A motor bay in the side of a small indoor robot needs a lid that users can take off with a blade, from an 8 mm notch under the bay's rim. Measure from the bay's mouth plane, and from mid-length and floor. The mouth's floor is at z = 12.5 at its lower corners and arches up to 15.5 in the middle; its roof is at z = 44.3. The rim round the mouth is 1.5 mm wide, and from there the bay's walls close in by 0.5° a side. Its ends are hollow arcs of 27.4 mm radius about wheel axes at x = ±60, z = 26.5, where flanges of 50 mm turn beside the lid. Slots 7 mm wide, from 11.2 to 14.9 mm behind the plane, are open at x = ±24 in the roof and ±11 in the floor. Motor parts come within 5 mm of the plane. The lid may stand out by 13 mm. It carries no load beyond knocks. 40,000 are needed a year.

Four slots and a blade call for a snap lid without screws. I mould it in ABS, with hooks in one piece with the face; two slides form their catches.

Each hook is 6 mm wide, 1.4 mm thick and catches 12 mm behind the mouth. It overlaps its slot's edge by about 0.6 mm. Going in, it bends by that much, a strain of 1.5 × 1.4 × 0.6 / 12² = 0.9 %, which ABS takes repeatedly. The catches slope at 40°, so a twisted blade makes them ride out instead of breaking them.

A lip 2.5 mm deep centres the lid in the mouth with 0.2 mm of play all round, and stays clear of the motor parts. Its 0.6 mm chamfer leads it in. The outer edge follows the wheels' arcs at 25.9 mm radius, 0.9 mm off the flanges. The face stands out 3.5 mm, and a hollow 1.3 mm deep behind it keeps the moulding from getting thick.

The model, in build123d:

```python
"""Pod cover: the lid of the motor bay, which is called the pod here. It comes off, for the motor, when a blade is twisted in the pod's notch.

X runs along the bay from mid-length, Y up from the floor (the brief's z) and Z outward from the mouth plane.
Sizes named *_Z are heights above the floor; TUB_Y, POD_Y and COVER_Y are distances from the robot's middle, and the mouth plane is at POD_Y.
"""

from functools import cache
from math import atan, degrees, radians, tan
from build123d import *

DRAFT = 0.5
SLOPE = tan(radians(DRAFT))
LEAD_IN = 0.3
HANGING = (Align.CENTER, Align.MAX)
WHEELBASE = 120
AXLE_X, AXLE_Z = WHEELBASE / 2, 26.5
TUB_Y = 42
WALL = 2
BELLY_ARCH = 3.6
ARCH_X = 40
ARCH_R = 80
POD_Y = 66.5
POD_WALL = 1.5
POD_CORNER = 1.5
POD_TOP_Z, POD_FOOT_Z, POD_END_R = 46, 10.5, 25.7
POD_WAIST = AXLE_X - POD_END_R
COVER_Y, COVER_EDGE = 70, 1
FACE_X, FACE_TOP_Z, FACE_FOOT_Z, FACE_ARCH, FACE_END_R = 33.7, 44.4, 14.1, 0.6, 250
PANEL_L, PANEL_H, PANEL_Z, PANEL_DEEP = 66, 28.4, 29.6, 0.3
LIP_T, LIP_H, LIP_PLAY, LIP_LEAD = 1.2, 2.5, 0.2, 0.6
HOOK_W, HOOK_T, HOOK_L, TOP_HOOK_X, FOOT_HOOK_X = 6, 1.4, 12, 24, 11  # four snap hooks hold each cover
BARB_H = 0.8
BARB_LAND = 0.6
BARB_L = 2.4
CATCH_ANGLE = 40  # from the hook's arm: the four let go at about 25 N
HOLLOW_L, HOLLOW_H, HOLLOW_Z, HOLLOW_DEEP = 60, 24, 30, 1.3


def mirrored(*places):
    """Each place at the front and at the rear."""
    return [(end * x, z) for x, z in places for end in (1, -1)]


def level(y):
    """The sketch plane at that distance outward from the mouth plane."""
    return Plane.XY.offset(y)


def tapered(sketch, start, end, angle=DRAFT):
    """The sketch extruded from one level to another, with draft: it narrows on the way."""
    prisms = []
    for outline in sketch.faces():
        with BuildPart() as prism:
            extrude(level(start) * outline, end - start, dir=(0, 0, 1))
            walls = [face for face in prism.faces() if abs(face.normal_at().Z) < 0.5]
            draft(walls, Plane((0, 0, start), z_dir=(0, 0, end - start)), angle)
        prisms.append(prism.solid())
    return Part(prisms)


def pod_shape(top, foot, arch, waist, end_r, corner):
    """A flat top, an arched foot and two hollow ends."""
    reach = 1.25 * ARCH_X
    heel = foot + arch * (1 - reach / ARCH_X)
    with BuildSketch() as outline:
        Polygon((0, foot + arch), (reach, heel), (reach, top), (-reach, top), (-reach, heel), align=None)
        with Locations(mirrored((waist + end_r, AXLE_Z))):
            Circle(end_r, mode=Mode.SUBTRACT)
        fillet(outline.vertices().filter_by_position(Axis.X, -1, 1), ARCH_R)
        fillet([v for v in outline.vertices() if abs(v.X) > waist and abs(v.Y - AXLE_Z) > 1], corner)
    return outline.sketch


def pod_outline(inset=0.0, corner=POD_CORNER):
    return pod_shape(POD_TOP_Z - inset, POD_FOOT_Z + inset, BELLY_ARCH, POD_WAIST - inset, POD_END_R + inset, corner)


POD_TAPER = (POD_Y - TUB_Y) * SLOPE
MOUTH = POD_TAPER + POD_WALL  # inset of the pod's mouth
FOOT_ANGLE = degrees(atan(BELLY_ARCH / ARCH_X))
TOP_HOOK_Z = POD_TOP_Z - MOUTH - LIP_PLAY
FOOT_HOOK_Z = POD_FOOT_Z + MOUTH + LIP_PLAY + BELLY_ARCH * (1 - FOOT_HOOK_X / ARCH_X)
HOOKS = [*[Location((end * TOP_HOOK_X, TOP_HOOK_Z)) for end in (1, -1)],
         *[Location((end * FOOT_HOOK_X, FOOT_HOOK_Z), 180 - end * FOOT_ANGLE) for end in (1, -1)]]


@cache
def cover_blank():
    """The outside of a pod cover: a narrow edge, a bevel, and a face with a shallow panel."""
    height = COVER_Y - POD_Y
    with BuildPart() as blank:
        edge = pod_outline(POD_TAPER)
        extrude(edge, COVER_EDGE, dir=(0, 0, 1))
        face = pod_shape(FACE_TOP_Z, FACE_FOOT_Z, FACE_ARCH, FACE_X, FACE_END_R, POD_CORNER / 2)
        loft([level(COVER_EDGE) * edge, level(height) * face], ruled=True)
        with BuildSketch(level(height)):
            with Locations((0, PANEL_Z)):
                RectangleRounded(PANEL_L, PANEL_H, POD_CORNER / 2)
        extrude(amount=-PANEL_DEEP, mode=Mode.SUBTRACT)
    return blank.part


def snap_hook():
    """An arm that hangs from Z = 0 behind the plane Y = 0; its barb has a sloping catch and a ramp."""
    crest = BARB_H - HOOK_L * SLOPE
    catch = (crest + HOOK_T / 2) / tan(radians(CATCH_ANGLE))
    with BuildPart() as hook:
        with BuildSketch():
            Rectangle(HOOK_W, HOOK_T, align=HANGING)
        extrude(amount=-HOOK_L - BARB_L, taper=DRAFT)
        with BuildSketch(Plane.YZ):
            Polygon((-HOOK_T / 2, catch - HOOK_L), (-HOOK_T / 2, -HOOK_L - BARB_L), (-(HOOK_L + BARB_L) * SLOPE, -HOOK_L - BARB_L),
                    (crest, -HOOK_L - BARB_LAND), (crest, -HOOK_L), align=None)
        extrude(amount=HOOK_W / 2 - LEAD_IN, both=True)
    return hook.part


with BuildPart() as cover:
    add(cover_blank())

    # The lip enters the pod's mouth
    add(tapered(pod_outline(MOUTH + LIP_PLAY, POD_CORNER / 2), 0, -LIP_H))
    chamfer(cover.faces().sort_by(Axis.Z)[0].edges(), LIP_LEAD)
    add(tapered(pod_outline(MOUTH + LIP_PLAY + LIP_T, POD_CORNER / 2), -LIP_H, 0), mode=Mode.SUBTRACT)
    with BuildSketch():
        with Locations((0, HOLLOW_Z)):
            RectangleRounded(HOLLOW_L, HOLLOW_H, WALL)
    extrude(amount=HOLLOW_DEEP, taper=30, mode=Mode.SUBTRACT)
    with Locations(HOOKS):
        add(snap_hook())

result = cover.part
```
